This part fixes the hinge of a stabilizer foot to the front of a small excavator's hull.

Positions are from the hull's centreline and from the ground:
- The hull's front wall is 4 mm sheet, flat above 194 mm. Side plates stand at its edges, and the front is 440 mm wide over them.
- The wall has six holes for M12 bolts, 185 mm to each side, at heights of 246, 308 and 370 mm.
- Two hinge lugs, 10 mm thick with inner faces 140 mm apart, are welded on from 205 to 347 mm high. Their pin is 76 mm ahead of the wall.
- The tracks run on either side, 462 mm apart.
- The hinge pulls forward with up to 12.6 kN and upward with up to 4 kN.
- Outdoor use, wet and muddy.
- One per machine, 40 a year.

The thin wall can't take the hinge's pull in its middle, so a stiff plate carries it out to the bolts beside the hull's side plates.

From a lug's outer face to the bolts is 105 mm. With half the pull on each side, 6.3 kN × 105 mm bends a plate 192 mm high. At 10 mm thick its section modulus is 3,200 mm³ and the stress about 207 MPa. S355 leaves room for the upward force; at 8 mm the pull alone would give 323 MPa.

The plate is 440 × 192 mm, as wide as the hull and clear of the tracks, and runs from 200 to 392 mm high, so the lugs' welds lie wholly on it. It's a flat laser blank with six 13.5 mm holes and 6 mm corners. No machining is needed, because the lugs' pin holes are reamed after welding. The weldment is powder coated.

The model, in FreeCAD:

```python
"""Nose plate."""

import FreeCAD as App
import Part
from FreeCAD import Vector

CLEAR = {3: 3.4, 4: 4.5, 5: 5.5, 6: 6.6, 8: 9, 10: 11, 12: 13.5, 16: 17.5}  # ISO 273 clearance holes
HULL_HALF = 220
NOSE_T, NOSE_Z, NOSE_BOLTS = 10, (200, 392), [(y, z) for y in (-185, 185) for z in (246, 308, 370)]

plate = Part.makeBox(2 * HULL_HALF, NOSE_Z[1] - NOSE_Z[0], NOSE_T, Vector(-HULL_HALF, NOSE_Z[0], 0))
corners = [e for e in plate.Edges if e.BoundBox.ZLength > NOSE_T / 2]
plate = plate.makeFillet(6, corners)
holes = [Part.makeCylinder(CLEAR[12] / 2, NOSE_T + 2, Vector(y, z, -1)) for y, z in NOSE_BOLTS]
plate = plate.cut(holes)

result = plate
Part.show(result)
```
